Electronics slide out of an underwater vehicle's hull on a tray fixed to the stern cap. Two a year.

Datum: the hull axis and the cap's inner face; lengths run forward.
- Hull bore: 246 mm. For the first 18 mm the cap's rim narrows it to 226.
- Cap: three M5 threads, 50 mm below the axis, at the centre and 55 mm to each side.
- Bulkhead at 405 mm: the same three-hole pattern.
- Two slide strips, 360 mm long, starting at 25 mm, stand upright against the tray's sides at 92 mm from the centre. Their M4 screws are 43 mm below the axis, at 45, 205 and 365 mm.
- Largest units: a converter, 110 × 200 × 50 mm and 2.1 kg; four amplifiers, 25 × 129 × 76 mm and 0.3 kg each. All have M3 threads in their bases.
- Other units and a 150 × 100 mm board bring the load to about 4 kg.
- Wires cross between levels. Heat should reach the cap.

The load needs two levels, so the tray is a deck 30 mm below the axis with units on both faces: amplifiers above, converter below. Both then clear the bore.

It is laser-cut from 3 mm 5052, which bends at a 3 mm radius without cracking and carries heat to the cap. Four flanges turn down. The end ones are 140 mm wide and 30 deep, for cap and bulkhead; the side ones, 20 deep, carry the slide strips and stiffen the deck. The side flanges stop 25 mm from the cap, because the strips would not fit inside its rim.

The converter covers the heads of some amplifier screws, so unit holes are countersunk and the heads sit flush. The converter's own screws go in from above, between amplifiers, where a key reaches them. Six 18 mm holes pass the wires.

If the deck were cut back level with the side flanges' front ends, the board's two forward screw holes would fall on its inner corners, and each would lack a quarter of its rim. So the flat deck reaches 5 mm further forward there, out to 80 mm from the centre; that leaves 3.3 mm of metal ahead of each hole.

Drawn out, the loaded tray hangs from the cap. About 12 N m on the 140 × 3 mm bend gives 57 MPa; 5052-H32 yields near 190.

CAD program (CadQuery, mm):

```python
"""Tray. x runs to port, y aft, and z up from the hull axis. The cap's inner face is at y = 580, so a point L forward of it is at y = 580 - L."""

import cadquery as cq

CLEAR = {3: 3.4, 4: 4.5, 5: 5.5, 6: 6.6, 8: 9}

SIDES = (-1, 1)  # starboard, port
STERN_Y = 590
CAP_T = 12
CAP_FLOOR = 22
CAP_OUT_Y = STERN_Y + CAP_T
CAP_IN_Y = CAP_OUT_Y - CAP_FLOOR
TRAY_SCREWS_X, TRAY_SCREW_Z = (-55, 0, 55), -50
TRAY_T, TRAY_R, TRAY_TOP, TRAY_HALF, TRAY_Y, TRAY_FLAP, TRAY_FLAP_HALF, TRAY_LIP = 3, 3, -30, 92, (175, CAP_IN_Y), 30, 70, 20
TRAY_LIP_Y = (195, 555)
TRAY_EAR_HALF, TRAY_EAR = 80, 5  # half width, and reach ahead of the side flanges: metal round the board's forward screws
RUNNER_SCREW_Z = -43
RUNNER_PITCH = 160
BOARD_W = 150
BOARD_L = 100
BOARD_Y = 240
BOARD_INSET = 5
BOARD_HOLES = [(a * (BOARD_W / 2 - BOARD_INSET), b * (BOARD_L / 2 - BOARD_INSET)) for a in SIDES for b in SIDES]

# each unit's places, its screws about a place, and its side of the deck: 1 above, -1 below
AMPLIFIER = ([(-63, 460), (-21, 460), (21, 460), (63, 460)], [(0, -60), (0, 60)], 1)
CONTACTOR = ([(-62, 342)], [(0, -23), (0, 23)], 1)
LAMP_SWITCH = ([(45, 342), (73, 342)], [(0, -23), (0, 23)], 1)
SELECTOR = ([(0, 552)], [(-20, 0), (20, 0)], 1)
FUSE_BLOCK = ([(0, 342)], [(0, -23), (0, 23)], 1)
MAIN_CONVERTER = ([(0, 440)], [(x, y) for x in (-42, 42) for y in (-60, 0, 70)], -1)
SMALL_CONVERTER = ([(-36, 245)], [(0, -30), (0, 30)], -1)
VIDEO_DRIVER = ([(36, 245)], [(0, -25), (0, 25)], -1)
UNITS = (AMPLIFIER, CONTACTOR, LAMP_SWITCH, FUSE_BLOCK, SELECTOR, MAIN_CONVERTER, SMALL_CONVERTER, VIDEO_DRIVER)
TRAY_WIRE_WAYS, WIRE_WAY_D = [(-70, 302), (-25, 302), (25, 302), (70, 302), (-68, 540), (68, 540)], 18
UNIT_SINK = 6.9


def screws_of(side):
    """(x, y) of each screw of the units on one side of the deck."""
    return [
        (x + a, y + b)
        for places, screws, unit_side in UNITS
        if unit_side == side
        for x, y in places
        for a, b in screws
    ]


def channel(width, length, drop):
    """A strip of deck along y with a flange bent down at each side, standing on z = 0."""
    outer = (
        cq.Workplane("XY")
        .box(width, length, drop, centered=(True, True, False))
        .edges("|Y and >Z")
        .fillet(TRAY_R + TRAY_T)
    )
    inner = (
        cq.Workplane("XY")
        .box(width - 2 * TRAY_T, length, drop - TRAY_T, centered=(True, True, False))
        .edges("|Y and >Z")
        .fillet(TRAY_R)
    )
    return outer.cut(inner)


LIP_MID_Y = sum(TRAY_LIP_Y) / 2

# the deck with its side flanges, its end flanges and its ears
lips = channel(2 * TRAY_HALF, TRAY_LIP_Y[1] - TRAY_LIP_Y[0], TRAY_LIP).translate((0, LIP_MID_Y, TRAY_TOP - TRAY_LIP))
flaps = (
    channel(TRAY_Y[1] - TRAY_Y[0], 2 * TRAY_FLAP_HALF, TRAY_FLAP)
    .rotate((0, 0, 0), (0, 0, 1), 90)
    .translate((0, sum(TRAY_Y) / 2, TRAY_TOP - TRAY_FLAP))
)
ears = cq.Workplane("XY", origin=(0, TRAY_LIP_Y[0], TRAY_TOP - TRAY_T)).box(
    2 * TRAY_EAR_HALF, 2 * TRAY_EAR, TRAY_T, centered=(True, True, False)
)
tray = lips.union(flaps).union(ears)

# plain holes in the deck, and the countersunk ones for units hung below it
deck_top = cq.Workplane("XY", origin=(0, 0, TRAY_TOP))
tray = (
    tray.copyWorkplane(deck_top)
    .pushPoints([(x, BOARD_Y + y) for x, y in BOARD_HOLES])
    .hole(CLEAR[3])
    .copyWorkplane(deck_top)
    .pushPoints(TRAY_WIRE_WAYS)
    .hole(WIRE_WAY_D)
    .copyWorkplane(deck_top)
    .pushPoints(screws_of(-1))
    .cskHole(CLEAR[3], UNIT_SINK, 90)
)

# units on top are screwed from below; y is reversed on the underside
deck_underside = cq.Workplane(cq.Plane((0, 0, TRAY_TOP - TRAY_T), (1, 0, 0), (0, 0, -1)))
tray = (
    tray.copyWorkplane(deck_underside)
    .pushPoints([(x, -y) for x, y in screws_of(1)])
    .cskHole(CLEAR[3], UNIT_SINK, 90)
)

# screw holes through both end flanges, then through both side flanges
tray = (
    tray.copyWorkplane(cq.Workplane("XZ", origin=(0, TRAY_Y[0], 0)))
    .pushPoints([(x, TRAY_SCREW_Z) for x in TRAY_SCREWS_X])
    .hole(CLEAR[5])
    .copyWorkplane(cq.Workplane("YZ", origin=(TRAY_HALF, 0, 0)))
    .pushPoints([(LIP_MID_Y + k * RUNNER_PITCH, RUNNER_SCREW_Z) for k in (-1, 0, 1)])
    .hole(CLEAR[4])
)

result = tray
```
